A robot pedestal has a box column, and this is the wall on its two wider sides. Take the upper face of the foot plate as datum: the underside of the top plate lies 952 mm above it. The two walls of this kind stand with their outer faces 640 mm apart. Two end walls butt against their inner faces, and the end walls' outer faces are 720 mm apart. Two 12 mm gussets weld to the outside, centred 14 mm in from the column's corners.

Braking puts 28 kN m on the column. With that moment acting toward one of these walls, the column's bending may lower a tool 2,900 mm out by 0.3 mm at most. Count only this pair of walls. Yearly need: 6,000.

Stiffness sets this wall, not strength. I make it a plain rectangle of S235 plate, 720 x 952 mm, cut to outline and welded on all four sides. The width brings its ends flush with the end walls' outer faces, and the height fills the gap between foot and top.

For the thickness I count the pair as two flanges. At 10 mm their inertia is 2 x 720 x 10 x 315² = 1.43 x 10⁹ mm⁴. The column then turns by 28 x 10⁶ x 952 / (210,000 x 1.43 x 10⁹) = 0.00009 rad, which is 0.26 mm at the tool. Plate of 8 mm would give 0.32 mm and miss the limit.

There are no holes or bends, so cutting is one closed outline and either face can go outward. Paint follows welding.

The model, in FreeCAD:

```python
"""Long wall, drawn lying flat: y = 0 is the foot plate's upper face, y runs up the column and z through the plate."""

import FreeCAD as App
import Part
from FreeCAD import Vector

PEDESTAL_H = 1000
PED_COLUMN = (720, 640)
PED_TOP = (800, 700, 30)
PED_FOOT = (1260, 1180, 20)
PED_WALL = 10
PED_SKIM = 2
PED_WALL_H = PEDESTAL_H + PED_SKIM - PED_TOP[2] - PED_FOOT[2]

width = PED_COLUMN[0]

result = Part.makeBox(width, PED_WALL_H, PED_WALL, Vector(-width / 2, 0, 0))
Part.show(result)
```
